- The front wall of a welded box column that holds the idling end of a turning work table.
- Datum: the turning axis, where it crosses the wall's front.
- It closes a folded channel, 384.1 mm wide inside, from the column's foot 701 mm below the axis to its top 155 mm above.
- A bearing housing is clamped on from both sides. Its insulated spigot, 150 mm in diameter, passes through, and so do eight insulated screws, 11.8 mm over their sleeves, on a 214 mm circle, the first at 22.5 degrees.
- At assembly the housing must shift up to 6 mm in any direction to find the axis.
- The bearing tolerates tilt.
- Load: 5.4 kN down, 50 mm in front of the wall.
- 300 a year.

Since the housing finds its own place and the bearing accepts tilt, this wall needs no machined seat. It can be a plain laser-cut plate of S235, welded in as cut.

The 6 mm shift sets every opening. The spigot's hole is 150 + 12 = 162 mm, and the screws' holes are 24 mm, which is 11.8 + 12 and a little play. Between them 14 mm of plate remain.

The plate is 19.05 mm thick. The load bends it with 5.4 kN × 50 mm = 270 N m. At the weakest level, 41 mm from the axis, the opening and two screw holes leave 194 mm of width, so the stress is about 23 MPa even if the channel's sides gave no help.

The outline is a plain rectangle, 382.1 x 856 mm, that goes between the channel's sides and is welded along them. A plate exactly as wide as the channel would have no play to drop in, and a folded channel can well come out 1 mm narrow. So the plate is 2 mm narrower than the channel, which leaves 1 mm a side for the weld to bridge, and still 0.5 mm a side in a channel that is 1 mm narrow.

CAD program (FreeCAD, mm):

```python
"""Tail face. Its holes leave the bearing housing room to be aligned; the bearing itself takes up the face's tilt."""

import math
import FreeCAD as App
import Part
from FreeCAD import Vector


def ring(circle, count, z, first=0):
    """Evenly spaced spots on a bolt circle."""
    return [polar(circle, first + 360 * k / count, z) for k in range(count)]


def polar(circle, angle, z):
    return Vector(circle / 2 * math.cos(math.radians(angle)), circle / 2 * math.sin(math.radians(angle)), z)


WALL_T = 7.94
FACE_T = 19.05
AXIS_H = 701
COLUMN_TOP = 155
COLUMN_W = 400
COLUMN_H = AXIS_H + COLUMN_TOP
COLUMN_INSIDE = COLUMN_W - 2 * WALL_T
FACE_PLAY = 2  # between the folded channel's sides, for both together; the weld bridges it
FACE_W = COLUMN_INSIDE - FACE_PLAY
TAIL_SHIFT = 6  # the housing moves so far any way on its column, and is clamped where a dial gauge or laser finds the turning axis
TAIL_BUSH = 150
TAIL_OPENING = TAIL_BUSH + 2 * TAIL_SHIFT
TAIL_INSULATOR_HOLE_D = 12
TAIL_FACE_HOLE_D = TAIL_INSULATOR_HOLE_D + 2 * TAIL_SHIFT
TAIL_FACE_HOLES = ring(214, 8, -FACE_T, 22.5)

part = Part.makeBox(FACE_W, COLUMN_H, FACE_T, Vector(-FACE_W / 2, -AXIS_H, -FACE_T))
opening = Part.makeCylinder(TAIL_OPENING / 2, FACE_T, Vector(0, 0, -FACE_T))
holes = [Part.makeCylinder(TAIL_FACE_HOLE_D / 2, FACE_T, spot) for spot in TAIL_FACE_HOLES]

result = part.cut([opening] + holes)
Part.show(result)
```
